The lifting bed of a laser cutter hangs on two steel channels that run left to right. Two members join them into one rigid frame; this is one of those members.

- Channels: 2 mm sheet, walls 30 mm high, facing walls 260 mm apart. They can be welded to.
- The members stand 280 mm left and right of the bed's middle.
- Thin blades cross the channels on either side of each member. The space between them is 37 mm, and they come down to 20 mm above the channels' underside.
- Worst load: the bed carries 20 kg and is pushed sideways at the front channel with 75 N. The front must not shift by more than 0.2 mm against the rear.
- Smoke, offcuts and stray laser light.
- Needed: 800 a year.

The push tries to turn the bed's rectangle into a parallelogram, so the member works in bending, welded at both ends. A flat bar would be limp in one direction; a square tube is equally stiff in both.

I take 20 x 20 x 1.5 mm tube in S235, with I = 5,950 mm⁴, its rounded corners allowed for. Each of the two members carries 37.5 N. The shift is 37.5 x 260³ / (12 x 210,000 x 5,950) = 0.04 mm, and the stress at the weld is 37.5 x 130 / 595 = 8 MPa.

At 20 mm wide it leaves about 8 mm to the blade on each side, so it can sit high between them without touching. It also fits within the height of the 30 mm channel wall.

The piece is a square saw cut at 260 mm with no holes. It is powder-coated with the finished bed.

The part in OpenSCAD (millimetres):

```openscad
// Bed tie.

$fn = 96;

BED_CHANNEL = [40, 30];
BED_TIE = 20;
LIFT_Y = [105, 405];

TIE_WALL = 1.5;
TIE_CORNER = TIE_WALL + 1;
TIE_LENGTH = LIFT_Y[1] - LIFT_Y[0] - BED_CHANNEL[0];

eps = 0.01;

module rounded_rectangle(width, height, radius) {
    offset(r = radius)
        square([width - 2 * radius, height - 2 * radius], center = true);
}

// A square or rectangular tube along y, centred on the origin.
module box_tube(width, height, wall, corner, length) {
    rotate([90, 0, 0])
        difference() {
            linear_extrude(length, center = true)
                rounded_rectangle(width, height, corner);
            linear_extrude(length + 2 * eps, center = true)
                rounded_rectangle(width - 2 * wall, height - 2 * wall, corner - wall);
        }
}

box_tube(BED_TIE, BED_TIE, TIE_WALL, TIE_CORNER, TIE_LENGTH);
```
